The body of a 200 W servo motor, 100,000 a year, holds the stator and the front bearing, which carries 394 N, and bolts to a machine. From the mounting face (z rearward, y up, mm) it meets a 50 H7 recess for a pilot 3 high and M4 screws on a 70 circle in a 60 square; a 29x4 shaft seal from z −3; a 32x9 bearing from z 4.1 on a 1.6 spring; and a 55.05 stator, z 15 to 37, whose lowest fork, 2.3 wide at z 9.7 and 2.18 at its floor at z 14, opens outward from radius 25.5. At z 50 a 54.97 spigot enters, with M3 screws at (26.5, −16.4) and M2.5 at (26.5, 16.4), both repeated every 90°, and a 2 mm dowel at (27.1, 11.9); on top, at y 29.1, sit a power housing on its gasket (middle at x −1.5, 30.4 wide from z 34.7 to 49.4, tapering to 17.2 at z 27.8), the collar of its lead (12.3 wide, from z 25.8 to the gasket) and M2 screws at x −13.8 and 10.8, z 39.5, and at z 44.8 an M2.5 earth screw, x −11, and a 14.9x4.2 socket, x 0.

One body has to keep pilot, bearing and stator in line, so flange and barrel are a single die casting in aluminium A380, finished by turning, milling and tapping. Bearing seat and stator bore both open to the rear, so one chucking can turn them together.

The bearing seat is 32.01 mm, which lets the ring slide under its spring, and six ribs tie its boss to the wall. The stator bore is 55 mm, so the warmed frame shrinks on with 0.05 mm of grip. A shoulder at z 15 stops the stator, and a cast key 2 mm wide enters its fork.

The flanks lean by 0.7° for the die, which leaves 1.9 mm of wall at the rear of the side flats, and 1.6 mm under the milled seat on top. Behind the M4 holes the corners are hollowed to a radius of 5.7 mm, so a 7 mm screw head goes in. The lobes beside these hollows give the M3 and M2.5 threads their metal.

CAD program (CadQuery, mm):

```python
"""Frame."""

import math
import cadquery as cq

FLANGE, FLANGE_T, FLANGE_R, FLANGE_EDGE, FLANGE_BLEND = 60, 6.5, 4.5, 0.5, 0.8
BOLT_CIRCLE, BOLT_HOLE, BOLT_EDGE = 70, 4.5, 0.2
PILOT_D, PILOT_H = 49.99, 3
RIM_D, LAND_D, RECESS_DEPTH, RECESS_SLOPE = 46.6, 35.4, 1, 0.85
SEAL_SEAT_D, SEAL_FLOOR, SHAFT_HOLE_D = 29, 1, 18.4
FRAME_END, FRAME_DRAFT = 50, 0.7
FRAME_LOBE, FRAME_LOBE_R, RELIEF_R = 19.8, 2.6, 5.7
FRONT_SEAT_D, FRONT_SEAT_FLOOR = 32.01, 2.5  # H6 seat for a 6002, which slides in it
FRONT_WALL, FRONT_BOSS_D, FRONT_BOSS_END = 3.2, 36.4, 12
FRONT_RIBS, FRONT_RIB_W, FRONT_RIB_END = 6, 2.4, 7.5
STATOR_KEY_W, STATOR_KEY_Y, STATOR_KEY_END = 2, 25.7, 13.6  # cast key that clocks the stator
CORED_D, CORE_DRAFT = 52.9, 1  # the cored room at the front wall
SEAT_Y = 29.1  # milled seat of the power housing, above the axis
WINDOW_W, WINDOW_L, WINDOW_Z = 15, 4.3, 44.8  # takes the phase socket
SCREW_FAR, SCREW_NEAR = 26.5, 16.4
BRACKET_SCREWS = [(-SCREW_FAR, SCREW_NEAR), (-SCREW_NEAR, -SCREW_FAR), (SCREW_FAR, -SCREW_NEAR), (SCREW_NEAR, SCREW_FAR)]
THIN_EARS = [(-SCREW_NEAR, SCREW_FAR), (SCREW_NEAR, -SCREW_FAR)]
THICK_EARS = [(-SCREW_FAR, -SCREW_NEAR), (SCREW_FAR, SCREW_NEAR)]
BRACKET_THREAD, COVER_THREAD = 8, 6  # tapped depths in the frame
DOWEL_AT = (27.1, 11.9)
DOWEL_DEPTH = 3.5
DOWEL_HOLE = 2
STATOR_D = 55
STACK_START = 15
HOUSING_X = 1.5
HOUSING_Y = 39.5
HOUSING_W = 30
HOUSING_NOSE_W = 17
HOUSING_FRONT = -11.5
HOUSING_CORNER = -4.7
HOUSING_REAR = 9.7
HOUSING_SCREW_X = 12.3
LEAD_COLLAR_R = 6
LEAD_COLLAR_L = 2.2
EARTH_AT = (9.5, 5.3)
SEAT_PLANE = cq.Plane(origin=(-HOUSING_X, SEAT_Y, HOUSING_Y), xDir=(-1, 0, 0), normal=(0, 1, 0))
HOUSING_SCREWS = [(-HOUSING_SCREW_X, 0), (HOUSING_SCREW_X, 0)]
WINDOW_AT = (-HOUSING_X, WINDOW_Z - HOUSING_Y)


def tan(degrees):
    return math.tan(math.radians(degrees))


def outline(points):
    """A closed outline through (x, y); a third number rounds that corner."""
    sketch = cq.Sketch().face(cq.Wire.makePolygon([cq.Vector(*p[:2]) for p in points], close=True))
    for x, y, radius in [p for p in points if len(p) > 2]:
        sketch = sketch.vertices(cq.selectors.NearestToPointSelector((x, y, 0))).fillet(radius).reset()
    return sketch


def rounded_square(size):
    return cq.Sketch().rect(size, size).vertices().fillet(FLANGE_R).reset()


def turned(points):
    """A round feature from its outline (radius, z)."""
    return cq.Workplane("XZ").placeSketch(outline(points)).revolve(360, (0, 0, 0), (0, 1, 0))


def mirrored(points):
    """The right half of an outline, followed by its left half."""
    return [*points, *[(-p[0], *p[1:]) for p in points[::-1]]]


def lobed_section(half, lobe, lobe_r, relief_r):
    """The motor's section: a square whose corners are relieved behind the bolt holes."""
    corner, turns = [(half, lobe, lobe_r), (lobe, lobe, relief_r), (lobe, half, lobe_r)], [(1, 0), (0, 1), (-1, 0), (0, -1)]
    return outline([(x * c - y * s, x * s + y * c, r) for c, s in turns for x, y, r in corner])


def lobed(start, end, half, lobe, lobe_r, lean):
    """A length of the motor's section, drafted from its start."""
    inset = (end - start) * tan(lean)
    first = lobed_section(half, lobe, lobe_r, RELIEF_R)
    last = lobed_section(half - inset, lobe - inset, lobe_r - inset, RELIEF_R + inset)
    return (
        cq.Workplane("XY", origin=(0, 0, start))
        .placeSketch(first, last.moved(cq.Location(cq.Vector(0, 0, end - start))))
        .loft(ruled=True)
    )


def housing_plan(inset=0):
    """Footprint of the power housing."""
    slant = inset * tan(22.5)
    return mirrored([(HOUSING_NOSE_W / 2 - slant, HOUSING_FRONT + inset), (HOUSING_W / 2 - inset, HOUSING_CORNER + slant),
                     (HOUSING_W / 2 - inset, HOUSING_REAR - inset)])


def seat_plan():
    """The milled seat: the housing's footprint with its collar, open to the rear."""
    nose, corner, rear = housing_plan(-0.4)[:3]
    collar = LEAD_COLLAR_R + 0.6
    return mirrored([(collar, nose[1] - LEAD_COLLAR_L, 1.6), (collar, nose[1]), (*nose, 1.6), (*corner, 1.6), (rear[0], rear[1] + 4)])


def cored_r(z):
    return CORED_D / 2 + (z - FRONT_WALL) * tan(CORE_DRAFT)


PILOT_FACE = [(RIM_D / 2, -PILOT_H), (RIM_D / 2 - RECESS_SLOPE, RECESS_DEPTH - PILOT_H, 0.5), (LAND_D / 2 + RECESS_SLOPE, RECESS_DEPTH - PILOT_H, 0.5),
              (LAND_D / 2, -PILOT_H)]
FRONT_ROOM = [(FRONT_BOSS_D / 2, FRONT_BOSS_END, 0.6), (FRONT_BOSS_D / 2 + 0.5, FRONT_WALL, 1.2), (CORED_D / 2, FRONT_WALL, 1.2)]


def flange_blends():
    """The fillets between the flange's back and the corner reliefs, which run out on the flats."""
    slab = cq.Workplane("XY", origin=(0, 0, FLANGE_T - 1)).box(2 * FLANGE, 2 * FLANGE, 1, centered=(True, True, False))
    foot = cq.selectors.BoxSelector((-FLANGE / 2, -FLANGE / 2, FLANGE_T - 0.1), (FLANGE / 2, FLANGE / 2, FLANGE_T + 0.1))
    limit = (
        cq.Workplane("XY", origin=(0, 0, FLANGE_EDGE))
        .placeSketch(rounded_square(FLANGE - 0.04))
        .extrude(FLANGE_T + FLANGE_BLEND, taper=FRAME_DRAFT)
    )
    return (
        lobed(FLANGE_EDGE, FLANGE_T + 2 * FLANGE_BLEND, FLANGE / 2, FRAME_LOBE, FRAME_LOBE_R, FRAME_DRAFT)
        .union(slab)
        .edges(foot)
        .fillet(FLANGE_BLEND)
        .intersect(limit)
    )


def frame_skin(end=FRAME_END):
    """Flange and body, drafted from the parting at the flange's edge."""
    parting = cq.Workplane("XY", origin=(0, 0, FLANGE_EDGE))
    flange = parting.placeSketch(rounded_square(FLANGE)).extrude(FLANGE_T - FLANGE_EDGE, taper=FRAME_DRAFT)
    edge = (
        cq.Workplane(cq.Plane(origin=(0, 0, FLANGE_EDGE), xDir=(1, 0, 0), normal=(0, 0, -1)))
        .placeSketch(rounded_square(FLANGE))
        .extrude(FLANGE_EDGE, taper=45)
    )
    return (
        flange
        .union(lobed(FLANGE_EDGE, end, FLANGE / 2, FRAME_LOBE, FRAME_LOBE_R, FRAME_DRAFT))
        .union(flange_blends())
        .union(edge)
    )


def front_ribs():
    """Ribs from the front bearing's boss to the wall, and the stator's key at the bottom"""
    half = FRONT_RIB_W / 2
    section = mirrored([(half + 1, FRONT_WALL - 0.5), (half + 1, FRONT_WALL), (half, FRONT_WALL, 0.8), (half - 0.3, FRONT_RIB_END, 0.6)])
    rib = (
        cq.Workplane("YZ", origin=(FRONT_BOSS_D / 2 - 0.9, 0, 0))
        .placeSketch(outline(section))
        .extrude((STATOR_D - FRONT_BOSS_D) / 2 + 1)
    )
    foot, rise = FRONT_WALL - 0.5, STATOR_KEY_END - FRONT_WALL + 0.5
    key_side = (
        cq.Workplane("YZ")
        .polyline([(-STATOR_D / 2, foot), (rise * tan(1.5) - STATOR_KEY_Y, foot), (-STATOR_KEY_Y, STATOR_KEY_END + 0.1),
                   (-STATOR_D / 2, STATOR_KEY_END + 0.1)])
        .close()
        .extrude(FLANGE, both=True)
    )
    ribs = (
        cq.Workplane("XZ")
        .placeSketch(outline(mirrored([(STATOR_KEY_W / 2 + rise * tan(1.5), foot), (STATOR_KEY_W / 2, STATOR_KEY_END, 0.8)])))
        .extrude(FLANGE, both=True)
        .intersect(key_side)
    )
    for i in range(FRONT_RIBS):
        ribs = ribs.union(rib.rotate((0, 0, 0), (0, 0, 1), i * 360 / FRONT_RIBS))
    return ribs


pilot, seal, seat, bore = PILOT_D / 2, SEAL_SEAT_D / 2, FRONT_SEAT_D / 2, STATOR_D / 2
frame = frame_skin().union(
    turned([(0, 0), (pilot, 0), (pilot, 0.3 - PILOT_H), (pilot - 0.3, -PILOT_H), *PILOT_FACE, (0, -PILOT_H)]))
frame = frame.cut(turned([
    (0, -PILOT_H), (seal + 0.3, -PILOT_H), (seal, 0.3 - PILOT_H), (seal, SEAL_FLOOR - 0.6), (seal - 0.6, SEAL_FLOOR),  # seat for the optional oil seal
    (SHAFT_HOLE_D / 2, SEAL_FLOOR), (SHAFT_HOLE_D / 2, FRONT_SEAT_FLOOR),
    (seat, FRONT_SEAT_FLOOR), (seat, FRONT_BOSS_END - 0.5), (seat + 0.5, FRONT_BOSS_END), *FRONT_ROOM,
    (cored_r(STACK_START), STACK_START), (bore, STACK_START),  # the stator stops on this shoulder
    (bore, FRAME_END - 0.7), (bore + 0.4, FRAME_END), (0, FRAME_END)]))
frame = frame.union(front_ribs())

bolts = cq.Workplane("XY").polarArray(BOLT_CIRCLE / 2, 45, 360, 4)
frame = frame.cut(bolts.circle(BOLT_HOLE / 2).extrude(FLANGE_T))
bolts = cq.Workplane("XY").polarArray(BOLT_CIRCLE / 2, 45, 360, 4)
frame = frame.cut(bolts.circle(BOLT_HOLE / 2 + BOLT_EDGE).extrude(BOLT_EDGE, taper=45))

for spots, radius, depth in (
    (BRACKET_SCREWS, 3 / 2, BRACKET_THREAD),
    (BRACKET_SCREWS, (3 - 0.5) / 2, BRACKET_THREAD + 1.5),
    (THIN_EARS + THICK_EARS, 2.5 / 2, COVER_THREAD),
    (THIN_EARS + THICK_EARS, (2.5 - 0.45) / 2, COVER_THREAD + 1.5),
    ([DOWEL_AT], DOWEL_HOLE / 2, DOWEL_DEPTH + 0.5),
    ([DOWEL_AT], DOWEL_HOLE / 2 - 0.1, DOWEL_DEPTH + 1.2),
):
    frame = frame.cut(cq.Workplane("XY", origin=(0, 0, FRAME_END)).pushPoints(spots).circle(radius).extrude(-depth))

frame = frame.cut(cq.Workplane(SEAT_PLANE).placeSketch(outline(seat_plan())).extrude(1))
frame = frame.cut(
    cq.Workplane(SEAT_PLANE)
    .pushPoints([WINDOW_AT]).slot2D(WINDOW_W, WINDOW_L)
    .pushPoints(HOUSING_SCREWS).circle(2 / 2)
    .pushPoints([EARTH_AT]).circle(2.5 / 2)
    .extrude(-8)
)

result = frame
```
